- This is the case of a live-line indicator on the front of a switchgear panel. It holds a circuit board whose three LEDs warn that a cable is live.
- Panel: 1.9 mm steel with a cut-out 62 wide and 38 high. The case goes in from the front, without tools. Its centre on the panel's face is the datum.
- Board: 58 x 34 x 1.6, its front 8 behind the face. The LEDs sit 20 to the right, at 2 above, 5 below and 12 below the datum.
- A plug on the board's back, 11.5 above the datum, reaches 9.8 behind it and must stay accessible.
- Room: 25 behind the face. In front, 50 upward, 35 downward and 50 to each side.
- The room is damp and unheated.
- 500 a year.

The case has to hold itself in the sheet and the board in itself, so I give it four sprung arms and no screws. The arms need slots through all four walls, which would take slides in a mould. At 500 a year I print it in PA12, which also bends well enough for snaps.

The body is 61.6 x 37.6, which leaves 0.2 a side in the cut-out. A 2 mm bezel, 67 wide with an arched top, covers the edge. Two arms, above and below, catch behind the 1.9 sheet with 0.5 of overlap.

The board enters from the open back and lands on a ledge 8 behind the face. Two side arms snap behind it, again by 0.5. They are 9 long and 1.6 thick, so they strain by 1.5 x 1.6 x 0.5 / 9² = 1.5 %, which PA12 bears. The body is 21 deep and so surrounds the plug, which ends at 19.8 at most. Three 5.5 holes stand over the LEDs.

All four catches have 0.4 of play: they stand 2.3 behind the bezel and 2 behind the ledge. Paint adds about 0.15 to the sheet, and a 1.6 board may be 0.16 thicker, so at exactly 1.9 and 1.6 the arms might not spring home. The play covers both and leaves 0.24 or more for the print's own error.

The model, in OpenSCAD:

```openscad
// Voltage indicator. The case of the live-line indicator. Two arms catch behind the panel, and two behind the board.

$fn = 96;
eps = 0.01;

T = 1.9;  // 2 mm sheet

// Voltage indicator
w = 67;
h = 44;
proud = 2;
cut_w = 62;
cut_h = 38;
depth = 21;

INDICATOR_ARCH = 8;
INDICATOR_LEDS = [for (k = [0:2]) [20, 2 - 7 * k]];
INDICATOR_WALL = 1.6;
BOARD_T = 1.6;
BOARD_SEAT = 8;
CATCH_PLAY = 0.4;  // for the panel's paint, a thick board and the print's own error

x = cut_w / 2 - 0.2;
y = cut_h / 2 - 0.2;

arch_r = (pow(w / 2, 2) + pow(INDICATOR_ARCH, 2)) / (2 * INDICATOR_ARCH);
arch_angle = asin(w / 2 / arch_r);
arch_steps = 48;

module block(x0, x1, y0, y1, z0, z1) {
    translate([x0, y0, z0])
        cube([x1 - x0, y1 - y0, z1 - z0]);
}

// A rectangle with round corners, extruded.
module pad(u0, u1, v0, v1, radius, amount) {
    linear_extrude(amount)
        offset(r = radius) offset(delta = -radius)
            translate([u0, v0]) square([u1 - u0, v1 - v0]);
}

module outline() {
    polygon(concat(
        [[-w / 2, h / 2], [-w / 2, -h / 2], [w / 2, -h / 2], [w / 2, h / 2]],
        [for (i = [1:arch_steps - 1])
            let (a = arch_angle * (1 - 2 * i / arch_steps))
            [arch_r * sin(a), h / 2 + INDICATOR_ARCH - arch_r + arch_r * cos(a)]]
    ));
}

module fascia(chamfer = 0.6) {
    hull() {
        linear_extrude(proud - chamfer) outline();
        linear_extrude(proud) offset(delta = -chamfer) outline();
    }
}

// The cut that frees an arm from a wall facing +y.
module slot(tip) {
    rotate([90, 0, 0])
        linear_extrude(8, center = true)
            polygon([[5, 2 - depth], [5, tip], [-5, tip], [-5, 2 - depth],
                     [-6, 2 - depth], [-6, tip + 1], [6, tip + 1], [6, 2 - depth]]);
}

// The catch of an arm, rooted in the wall behind its face.
module catch(tip, barb) {
    root = -sign(barb) * 0.5;
    rotate([90, 0, 90])
        linear_extrude(10, center = true)
            polygon([[root, tip], [barb, tip], [0, tip - 4], [root, tip - 4]]);
}

module at_walls(angles, face) {
    for (a = angles)
        rotate([0, 0, a]) translate([0, face, 0]) children();
}

difference() {
    union() {
        fascia();
        block(-x, x, -y, y, -depth, eps);
    }

    translate([0, 0, proud - 1])
        pad(5 - w / 2, w / 2 - 5, 5 - h / 2, h / 2 - 3, 1, 1 + eps);

    for (step = [[INDICATOR_WALL, -BOARD_SEAT], [2 * INDICATOR_WALL, -0.6]])
        block(step[0] - x, x - step[0], step[0] - y, y - step[0], -depth - eps, step[1]);

    at_walls([0, 180], y) slot(-T - CATCH_PLAY);
    at_walls([90, -90], x - INDICATOR_WALL) slot(-BOARD_SEAT - BOARD_T - CATCH_PLAY);

    for (spot = INDICATOR_LEDS)
        translate([spot[0], spot[1], proud - BOARD_SEAT])
            cylinder(d = 5.5, h = BOARD_SEAT);
}

at_walls([0, 180], y) catch(-T - CATCH_PLAY, 0.7);
at_walls([90, -90], x - INDICATOR_WALL) catch(-BOARD_SEAT - BOARD_T - CATCH_PLAY, -0.7);
```
